A racing quadcopter needs a propeller that turns clockwise seen from above. It should give about 14.5 N at 27,000 rpm for no more than 0.15 N m, and still pull at 100 km/h.

It sits on a flat 12 mm across on top of the motor. Heights are from that flat. The shaft is ground to 4.98 mm for the first 4 mm, carries an M5 thread above, and ends at 14.5 mm. A lock nut 6.3 mm high with a 10.6 mm flange clamps the hub and must engage fully.

The nearest fixed part of the craft stands 66 mm from the axis, at blade height. Pilots break propellers weekly, so the piece must be cheap. Two go on each craft: 2,000 a year, before spares.

Twisted blades at a low price mean injection moulding. PA6 flows well into thin edges and bends in light knocks. It also takes up water, so strength needs testing on damp parts.

Three blades reach 64.2 mm, which leaves 1.8 mm to the nearest part. Pitch is about 85 mm: at 450 turns a second that is 38 m/s, against the 28 m/s asked. Blade thickness falls from 3.6 mm near the hub to 0.5 mm at the tip, and the trailing edge keeps a land of at least 0.5 mm so that it fills.

The hub is 7.5 mm high, so nut and hub together use 13.8 of the shaft's 14.5 mm. The bore is a straight 5 mm for the first 3.2 mm, which centres on the ground seat; above that it clears the thread. Three pockets from below bring the hub's thick wall down to about 1.4 mm each side, against sinking. The hub has 1 degree of draft.

The part in CadQuery (millimetres):

```python
"""Propeller CW."""

import math
import cadquery as cq

SHAFT_D = 5
LEAD_IN = 0.3
BLADES, HUB_D, HUB_H, HUB_ROUND, HUB_DRAFT = 3, 13.5, 7.5, 0.5, 1
HUB_LAND_Z, HUB_RELIEF = 3.2, 0.1  # a straight land centres the hub on the shaft's ground seat; above it the bore clears the thread
HUB_POCKET_R, HUB_POCKET_W, HUB_POCKET_ARC, HUB_POCKET_H = 4.6, 1.5, 60, 4.5
TRAILING_LAND, CAMBER = 0.5, 0.045
BLADE_ROWS = [(4.2, 4.8, 4.6, -4.8, 2.8, 5), (5.6, 4.8, 5.3, -4.5, 2.8, 4.4), (7.2, 5.1, 6.3, -4.5, 2.7, 3.6), (9.5, 5.8, 7.6, -5, 2.4, 3),
              (14, 7.3, 9.1, -6.2, 1.5, 2.3), (20, 8.2, 9.5, -7.1, 1.4, 1.9),
              (26, 8.6, 9.4, -7.1, 2, 1.6), (32, 8.8, 9.1, -6.6, 2.8, 1.4), (38, 8.8, 8.8, -5.8, 3.6, 1.3), (44, 8.6, 8.5, -4.7, 4.4, 1.2),
              (50, 8.3, 8.1, -3.4, 5.1, 1.1), (55, 7.9, 7.7, -2, 5.5, 1), (59, 7.2, 7.3, -0.8, 5.7, 0.9), (62, 5.2, 6.6, -0.3, 5.6, 0.7), (64.2, 1.1, 5.4, -0.6, 5.1, 0.5)]


def camber_line(row, hand, count=9):
    """Points of a blade section from the leading to the trailing edge, each with half the blade's depth there."""
    x, lead_y, lead_z, trail_y, trail_z, thick = row
    span, rise = lead_y - trail_y, lead_z - trail_z
    steep = math.hypot(span, rise) / span
    shares, land = [(k / (count - 1)) ** 2 for k in range(count)], max(TRAILING_LAND, thick / 5)
    return [(cq.Vector(x, hand * (lead_y - span * u), lead_z - rise * u + 4 * CAMBER * span * u * (1 - u)),
             cq.Vector(0, 0, steep * (2.6 * (thick - land / 3) * math.sqrt(u) * (1 - u) + land * u) / 2)) for u in shares]


def blade_section(row, hand):
    """A round nose, the greatest thickness at a third of the chord, and a narrow land at the trailing edge."""
    line = camber_line(row, hand)
    skin = [*[p + h for p, h in line[:0:-1]], *[p - h for p, h in line]]
    return cq.Wire.assembleEdges([cq.Edge.makeSpline(skin, parameters=list(range(len(skin)))), cq.Edge.makeLine(skin[-1], skin[0])])


def polar(radius, degrees):
    """The (x, y) point at a radius and an angle."""
    return radius * math.cos(math.radians(degrees)), radius * math.sin(math.radians(degrees))


hand = -1

blade = cq.Solid.makeLoft([blade_section(row, hand) for row in BLADE_ROWS])

bore, lean = SHAFT_D / 2, math.tan(math.radians(HUB_DRAFT))
hub = (
    cq.Workplane("XZ")
    .polyline([(bore, LEAD_IN), (bore + LEAD_IN, 0), (HUB_D / 2, 0), (HUB_D / 2 - HUB_H * lean, HUB_H),
               (bore + HUB_RELIEF + (HUB_H - HUB_LAND_Z) * lean, HUB_H), (bore + HUB_RELIEF, HUB_LAND_Z), (bore, HUB_LAND_Z)])
    .close()
    .revolve(360, (0, 0, 0), (0, 1, 0))
    .faces(">Z").edges(cq.selectors.RadiusNthSelector(-1)).fillet(HUB_ROUND)
)

inner, outer, half = HUB_POCKET_R - HUB_POCKET_W / 2, HUB_POCKET_R + HUB_POCKET_W / 2, HUB_POCKET_ARC / 2
pocket = (
    cq.Workplane("XY")
    .moveTo(*polar(outer, -half))
    .threePointArc((outer, 0), polar(outer, half))
    .tangentArcPoint(polar(inner, half), relative=False)
    .threePointArc((inner, 0), polar(inner, -half))
    .tangentArcPoint(polar(outer, -half), relative=False)
    .close()
    .extrude(HUB_POCKET_H, taper=1)
    .val()
)

turns = cq.Workplane("XY").polarArray(0, 0, 360, BLADES)
prop = (
    hub
    .union(turns.eachpoint(lambda loc: blade.moved(loc)))
    .cut(turns.eachpoint(lambda loc: pocket.moved(loc)))
)

result = prop
```
